This is the right half of the pod of a hand-launched camera aeroplane; it meets the left half at y = 0. Datum: x aft from the nose tip, z up from the belly, in mm.

- Nose frame at x = 210: hull 138 wide, z 2 to 150.
- Wing root frame on y = 112: chord x 300 to 568, underside z = 124. Through it at z = 139: 14 tube (x = 376), plugs 20 × 9 (x = 351) and 10 × 5 (x = 395).
- Panels 3 thick: floor at z = 26, half width 57; deck at z = 110, half width up to 72; former at x = 514.
- Boom socket: 26 diameter, x 594 to 672, axis z = 115.
- Drawer: 86 wide, z 29 to 102, back to x = 427.
- Hatch: x 331 to 477, 152 wide, seat at z = 151, one 8 × 3 magnet in this half at x = 446, y = 60.
- Satellite receiver: 25 × 25 × 8 at x = 277; its cover x 256 to 298, 40 wide, seat at z = 151.
- Belly window: 60 × 1 at x = 360.
- Stiffening rod: 4 × 200.
- Wing lift 86 N; 5 g grass landings.
- 2,000 a year; low mass.

Low mass and grass landings point to moulded foam, with the point loads left to the frames and panels. The half parts on y = 0, and its top falls 2.5 percent away from the seam so that it leaves the mould.

The side wall is about 6 mm, and the bay reaches out into the wing shoulder, where a 5 mm end wall backs the root frame. Round the 14 mm tube I leave a block 24 mm wide from y = 58 outward, so that the tube has a long bed. Floor, deck and former sit in grooves 3.2 mm wide, which leaves 0.1 mm of glue on each face. The rod lies in a groove in the side wall.

The hatch sits in a recess with 0.3 mm of gap, with a finger scoop behind it. The belly has an air outlet and a stepped seat for the window. Five tapered pegs, 6 mm across and 4 mm high, locate the left half.

The part in build123d (millimetres):

```python
"""Right pod shell."""

import math
from collections import namedtuple
from functools import cache
from build123d import *

DRAFT = 1  # degrees, on the peg bosses and the recess of the receiver's cover
FOAM_DRAFT = 2
CROWN_FALL = 0.025  # the hull falls away from its centre seam, for draft
WALL = 1.6
GLUE = 0.1  # bond line
PLY = 3
BAND = (150, 2, 41, 62, 148, 69, 1, 134, 108, 68)
BAND_X, BAND_DEPTH = 205, 5
POD_END = 672
POD_ROWS = [
    (BAND_X + BAND_DEPTH, *BAND),
    (238, 154, 0, 43, 64, 151, 74, 1, 137, 110, 69),
    (262, 156, 0, 45, 69, 152, 85, 3, 140, 114, 69),
    (283, 158, 0, 48, 76, 152, 101, 7, 143, 120, 69),
    (303, 160, 0, 52, 85, 152, 121, 12, 146, 124, 69),
    (330, 162, 0, 59, 94, 155, 138, 18, 153, 124, 69),
    (370, 163, 0, 64, 96, 159, 138, 18, 158, 124, 68),
    (420, 162, 4, 62, 96, 157, 138, 18, 157, 124, 66),
    (470, 159, 15, 52, 88, 150, 138, 18, 150, 124, 60),
    (520, 153, 31, 32, 66, 139, 138, 18, 139, 124, 51),
    (555, 149, 43, 23, 48, 132, 134, 16, 130, 124, 44),
    (568, 147, 48, 21, 42, 131, 116, 8, 128, 124, 41),
    (577, 146, 51, 19, 37, 130, 87, 5, 128, 122, 39),
    (595, 143, 58, 17, 30, 130, 62, 4, 127, 120, 33),
    (625, 139, 68, 13, 22, 129, 39, 2, 125, 117, 26),
    (650, 135, 78, 10, 17, 129, 25, 1, 122, 113, 20),
    (POD_END, 131, 86, 7, 14, 129, 17, 1, 120, 110, 16),
]
CONE_START, LENGTH = 1026, 1300
BAY = [
    (206, 141, 10, 38, 58, 139, 62, 1, 130, 108, 62),
    (238, 141, 8, 40, 60, 139, 67, 1, 132, 111, 63),
    (262, 141, 8, 42, 66, 139, 77, 3, 135, 118, 63),
    (283, 141, 8, 45, 74, 139, 92, 7, 137, 125, 63),
    (303, 143, 8, 50, 84, 141, 110, 10, 140, 129, 63),
    (330, 146, 8, 56, 92, 143, 126, 14, 142, 129, 63),
    (370, 146, 8, 60, 94, 143, 126, 14, 142, 129, 62),
    (420, 146, 12, 58, 94, 143, 126, 14, 142, 129, 60),
    (470, 142, 23, 48, 84, 140, 126, 14, 139, 129, 54),
    (500, 141, 32, 38, 68, 139, 106, 12, 134, 128, 49),
    (530, 141, 42, 26, 50, 134, 72, 6, 129, 124, 43),
    (560, 139, 53, 18, 34, 130, 44, 2, 125, 120, 36),
    (588, 135, 63, 12, 22, 128, 29, 1, 123, 117, 28),
]
SHOULDER_WALL, TUBE_SEAT = 5, (24, 58)  # the shoulder's end wall; the block round the cross tube: width, and y where it starts
KEY_D, KEY_HEIGHT, KEY_BOSS = 6, 4, 13  # pegs that locate the foam halves on each other
POD_KEYS = [(230, 146), (290, 7), (440, 15), (510, 147), (640, 88)]
AIR_OUTLET = (521, 563, 19)
PORT_D = 50
WINDOW_D = 60
WINDOW_Z = 6
Lid = namedtuple("Lid", "corners radius rows rim slope")
LID_WALL, LID_GAP, RIM_Z = 1.5, 0.3, 151
HATCH = Lid([(331, 63), (455, 76), (477, 47)], 20, [(325, 162, 156), (365, 164, 160), (420, 163, 159), (483, 158, 152)], RIM_Z, 0)
HATCH_OPENING = (336, 471, 54)
HATCH_TONGUE = (8, 40)
FINGER_SCOOP = (22, 11, 4.5)  # in the foam behind the hatch: length, half width, depth under the rim
MAGNETS, MAGNET_D, MAGNET_H = [(446, 60)], 8, 3
GPS_COVER = Lid([(256, 20), (298, 18)], 7, [(250, 155.5, 155), (277, 157.5, 157), (304, 160.5, 160)], RIM_Z, 0)
GPS_X, GPS_Z, GPS = 277, 146, (25, 25, 8)
FLOOR_Z, FLOOR = 26, [(214, 57), (330, 57), (400, 55), (432, 50)]
DECK_Z, DECK = 110, [(214, 64), (250, 68), (330, 72), (400, 70), (450, 66), (506, 55), (586, 31), (636, 19)]
STIFFENER = (216, 200, 62.5, 88, 4)  # x, length, y, z, diameter
WALL_X = (94, 297, 420)
PAYLOAD_X = (WALL_X[1] + PLY + WALL_X[2]) / 2
BOOM_Z, BOOM_D = 115, 22
BOOM_LENGTH = 600
SOCKET_D = 26
SOCKET_LENGTH = 78
SOCKET_WING = (34, 76, 18, 2)  # flanges that are glued on the deck and into the foam: from, to, half width, thickness
CROSS_SCREW = 57
CROSS_BOSS = (9.6, 16)
ACCESS_D = 6.4
BOOM_X = CONE_START + SOCKET_LENGTH - BOOM_LENGTH
BOOM_KEY = (3, 13, 2.5)  # a tooth of the boom former in a notch of the boom: width, the notch's length, depth
BOOM_FORMER_X = BOOM_X + BOOM_KEY[1] - PLY
BOOM_FORMER = [(22, 35.5), (36, 42), (44, 58), (48, 90), (52, DECK_Z)]  # half outline under the deck: y, z
WING_AT = (300, 126, 124)
Root = namedtuple("Root", "hooks hook_z tube pin ports post spring_z guides holes")
RIB = 6
LATCH_DEPTH = 6
LATCH_PLAY = 0.2
SOCKET_DEPTH = WALL + LATCH_DEPTH + 2 * LATCH_PLAY + RIB
SMALL_PORT = (10, 5)
POWER_PORT = (20, 9)
RAIL_Z = (1.9, 5.3)
WING_ROOT = Root((24, 176), (9, 17), (76, 15, 14), (150, 15), [(51, 15, *POWER_PORT), (95, 15, *SMALL_PORT)], 203, 4.6,
                 [(38, 62, RAIL_Z[1] + LATCH_PLAY), (110, 168, RAIL_Z[1] + LATCH_PLAY), (212, 225, 7.6)], [(116, 16, 18), (135, 16, 12), (164, 14, 12), (200, 10, 9)])


def across(y):
    """The sketch plane at y, with x and z as its axes."""
    return Plane.XZ.offset(-y)


def patch(plane, u0, u1, v0, v1, radius=0):
    with BuildSketch(plane) as sketch:
        with Locations(((u0 + u1) / 2, (v0 + v1) / 2)):
            RectangleRounded(u1 - u0, v1 - v0, radius) if radius else Rectangle(u1 - u0, v1 - v0)
    return sketch.sketch


def disc(plane, u, v, d):
    with BuildSketch(plane) as sketch:
        with Locations((u, v)):
            Circle(d / 2)
    return sketch.sketch


def outline(plane, corners, radius=0, grow=0):
    with BuildSketch(plane) as sketch:
        add(Face(Wire.make_polygon(inset(corners, -grow) if grow else corners)))
        if radius:
            fillet(sketch.vertices(), radius + grow)
    return sketch.sketch


def symmetric(half):
    """The corners of a plan that is symmetric about y = 0, anticlockwise, from those of its right side."""
    return [(x, -y) for x, y in half] + half[::-1]


def about_upright(half):
    """The corners of an outline that is symmetric about its upright axis, anticlockwise, from those of its right side."""
    return half + [(-u, v) for u, v in half[::-1]]


def inset(corners, by):
    """An anticlockwise polygon with each side moved inward."""
    moved = []
    for before, corner, after in zip(corners[-1:] + corners, corners, corners[1:] + corners[:1]):
        a, b = (Vector(corner) - Vector(before)).normalized(), (Vector(after) - Vector(corner)).normalized()
        shift = Vector(-a.Y - b.Y, a.X + b.X) * by / (1 + a.dot(b))
        moved.append((corner[0] + shift.X, corner[1] + shift.Y))
    return moved


def between(rows, count):
    """Rows at even steps, on curves that pass through the given ones and never overshoot them."""
    steps = [math.hypot(b[0] - a[0], max(abs(v - u) for u, v in zip(a[1:], b[1:]))) for a, b in zip(rows, rows[1:])]
    rates = [[(v - u) / h for u, v in zip(a, b)] for a, b, h in zip(rows, rows[1:], steps)]
    slopes = [rates[0], *([2 * p * q / (p + q) if p * q > 0 else 0 for p, q in zip(a, b)] for a, b in zip(rates, rates[1:])), rates[-1]]
    out = []
    for i in range(count):
        s, k = i * sum(steps) / (count - 1), 0
        while k < len(steps) - 1 and s > steps[k]:
            s, k = s - steps[k], k + 1
        t, h = s / steps[k], steps[k]
        out.append([(1 + 2 * t) * (1 - t) ** 2 * a + t * (1 - t) ** 2 * h * p + t * t * (3 - 2 * t) * b + t * t * (t - 1) * h * q
                    for a, b, p, q in zip(rows[k], rows[k + 1], slopes[k], slopes[k + 1])])
    return out


def curve(poles):
    spans = len(poles) - 3
    return Edge.make_bspline(poles, [0] * 3 + [k / spans for k in range(spans + 1)] + [1] * 3, 3)


def hull_poles(top, bottom, crown, blend_y, blend_z, edge, lip, over, under, side):
    """The control polygon (y, z) of a half section, from the belly up."""
    deep = under - bottom
    return [(0, bottom), (0.4 * side, bottom + 0.4 * CROWN_FALL * side), (0.82 * side, bottom + 0.05 * deep), (0.97 * side, bottom + 0.3 * deep),
            (side, under - 0.3 * deep), (side + 0.2 * (edge - lip - side), under - 0.04 * deep), (edge - lip, under), (edge, (over + under) / 2),
            (edge - lip, over), (blend_y, blend_z), (crown, top - 1.5 * CROWN_FALL * crown), (crown / 2, top - CROWN_FALL * crown / 2), (0, top)]


def hull(rows, count, past=0.5):
    """The right half of a body, which runs a little past the centre plane."""
    sections = []
    for x, *row in between(rows, count):
        poles = [(x, y or -past, z) for y, z in hull_poles(*row)]
        sections.append(Wire([curve(poles), Edge.make_line(poles[-1], poles[0])]))
    return Solid.make_loft(sections)


SHOULDER_Y = WING_AT[1] - SOCKET_DEPTH
POD_SOCKET = Pos(POD_END, 0, BOOM_Z) * Rot(0, 180, 0)
X, Y, Z = Vector(1, 0, 0), Vector(0, 1, 0), Vector(0, 0, 1)


def lid_prism(lid, grow, draft, height=40):
    """The room over a cover's rim, inside its plan."""
    base = lid.rim - 1
    with BuildPart() as prism:
        extrude(outline(Plane.XY.offset(base), symmetric(lid.corners), lid.radius, grow), height, dir=Z, taper=draft)
        split(bisect_by=Plane((0, 0, lid.rim), z_dir=(-lid.slope, 0, 1)))
    return prism.part


def hollowed(skin, *rooms):
    with BuildPart() as shell:
        add(skin)
        for pockets in rooms:
            add(pockets, mode=Mode.SUBTRACT)
    return shell.part


def pegs(keys, grow=0):
    with BuildPart() as cones:
        for x, z in keys:
            extrude(disc(across(0), x, z, KEY_D + 2 * grow), KEY_HEIGHT + 5 * grow, dir=-Y, taper=5)
    return cones.part


def peg_bosses(keys):
    with BuildPart() as bosses:
        for x, z in keys:
            extrude(disc(across(-3), x, z, KEY_BOSS), 60, dir=Y, taper=-DRAFT)
    return bosses.part


def socket_seat(way):
    """The bed of a boom socket, with a way of this diameter behind it, and the access hole of its cross screw."""
    start, end, half, thick = SOCKET_WING
    with BuildPart() as seat:
        extrude(disc(Plane.YZ.offset(-1), 0, 0, SOCKET_D + 2 * GLUE), SOCKET_LENGTH + 1 + GLUE)
        extrude(disc(Plane.YZ, 0, 0, way), SOCKET_LENGTH + 16)
        extrude(patch(Plane.XY, start - GLUE, end + GLUE, -half - GLUE, half + GLUE), thick + GLUE, both=True)
        extrude(disc(Plane.XY, CROSS_SCREW, 0, CROSS_BOSS[0] + 1), CROSS_BOSS[1] + 2, both=True)
        extrude(disc(Plane.XY, CROSS_SCREW, 0, ACCESS_D), 60)
    return seat.part


def groove(plan, z):
    """The groove in which a plywood panel's edge is glued."""
    corners = [(plan[0][0] - GLUE, -1), (plan[-1][0] + GLUE, -1), *[(x + GLUE * (k == 0) - GLUE * (k == len(plan) - 1), y + GLUE) for k, (x, y) in enumerate(plan[::-1])]]
    return Solid.extrude(outline(Plane.XY.offset(z - GLUE), corners).face(), Z * (PLY + 2 * GLUE))


def upright_groove(half, x):
    """The groove for a former, from the right side of its outline."""
    return Solid.extrude(outline(Plane.YZ.offset(x - GLUE), about_upright(half), grow=GLUE).face(), X * (PLY + 2 * GLUE))


@cache
def pod_skin():
    with BuildPart() as skin:
        add(hull(POD_ROWS, 44))
        extrude(patch(across(0), 0, LENGTH, -10, 200), SHOULDER_Y, dir=Y, mode=Mode.INTERSECT)
    return skin.part


@cache
def pod_rooms():
    """All that the mould's core leaves free in the right shell."""
    tube_x, tube_z, tube_d = WING_ROOT.tube
    tube_x, tube_z, (seat, seat_y) = WING_AT[0] + tube_x, WING_AT[2] + tube_z, TUBE_SEAT
    with BuildPart() as rooms:
        add(hull(BAY, 26, 2))
        split(bisect_by=across(SHOULDER_Y - SHOULDER_WALL))
        add(peg_bosses(POD_KEYS), mode=Mode.SUBTRACT)
        extrude(patch(across(seat_y), tube_x - seat / 2, tube_x + seat / 2, tube_z - seat / 2, tube_z + seat, 6), SHOULDER_Y - seat_y, dir=Y, taper=-0.5, mode=Mode.SUBTRACT)
        # Hatch: recess, opening, the slot for its tongue, the scoop for a finger and the pocket of a magnet
        add(lid_prism(HATCH, LID_GAP, -FOAM_DRAFT))
        x0, x1, half = HATCH_OPENING
        extrude(patch(Plane.XY.offset(RIM_Z + 1), x0, x1, -half, half, 10), -20)
        front, (long, wide) = HATCH.corners[0][0], HATCH_TONGUE
        extrude(patch(across(-1), front - long - 1, front + 0.5, RIM_Z - 0.8, RIM_Z + LID_WALL + 0.3), wide / 2 + 2, dir=Y)
        rear, (long, wide, deep) = HATCH.corners[-1][0], FINGER_SCOOP
        extrude(patch(across(-1), x1 - 12, rear + long, RIM_Z - deep, RIM_Z + 30, 10), wide + 1, dir=Y, taper=FOAM_DRAFT)
        for x, y in MAGNETS:
            r = MAGNET_D / 2 + GLUE
            extrude(patch(Plane.XY.offset(RIM_Z - MAGNET_H), x - r, x + r, half - 12, y + r, r - GLUE), MAGNET_H + 1)
        # Satellite receiver: recess, pocket and cable hole
        add(lid_prism(GPS_COVER, GLUE, -DRAFT))
        extrude(patch(Plane.XY.offset(GPS_Z), GPS_X - GPS[0] / 2 - 1, GPS_X + GPS[0] / 2 + 1, -1, GPS[1] / 2 + 1), 10)
        extrude(disc(Plane.XY.offset(GPS_Z), GPS_X + 6, 0, 10), -12)
        # Tunnels through the shoulder, for the cross tube and the root sockets
        extrude(disc(across(SHOULDER_Y + 1), tube_x, tube_z, tube_d + GLUE), SHOULDER_Y, dir=-Y, taper=-0.5)
        for x, z, wide, high in WING_ROOT.ports:
            x, z = WING_AT[0] + x, WING_AT[2] + z
            extrude(patch(across(SHOULDER_Y + 1), x - wide / 2 - 1, x + wide / 2 + 1, z - high / 2 - 1, z + high / 2 + 1, 1.5), SHOULDER_Y, dir=-Y, taper=-0.5)
        # Grooves for the plywood frame and the stiffener
        add([groove(FLOOR, FLOOR_Z), groove(DECK, DECK_Z), upright_groove(BOOM_FORMER, BOOM_FORMER_X)])
        x, length, y, z, d = STIFFENER
        r = d / 2 + GLUE / 2
        extrude(patch(Plane.YZ.offset(x - 1), y - 15, y + r, z - r, z + r, d / 2), length + 2)
        add(POD_SOCKET * socket_seat(BOOM_D + 1))
        # In the belly: the air outlet, and the camera's port with the seat of its window
        x0, x1, half = AIR_OUTLET
        extrude(patch(Plane.XY.offset(20), x0, x1, -half, half, 6), 45)
        extrude(disc(Plane.XY.offset(-2), PAYLOAD_X, 0, PORT_D), 12)
        extrude(disc(Plane.XY.offset(WINDOW_Z), PAYLOAD_X, 0, WINDOW_D + 1), 10)
    return rooms.part


@cache
def pod_half():
    return hollowed(pod_skin(), pod_rooms())


half = pod_half()
keys = POD_KEYS

with BuildPart() as shell:
    add(half)
    add(pegs(keys))

result = shell.part
```
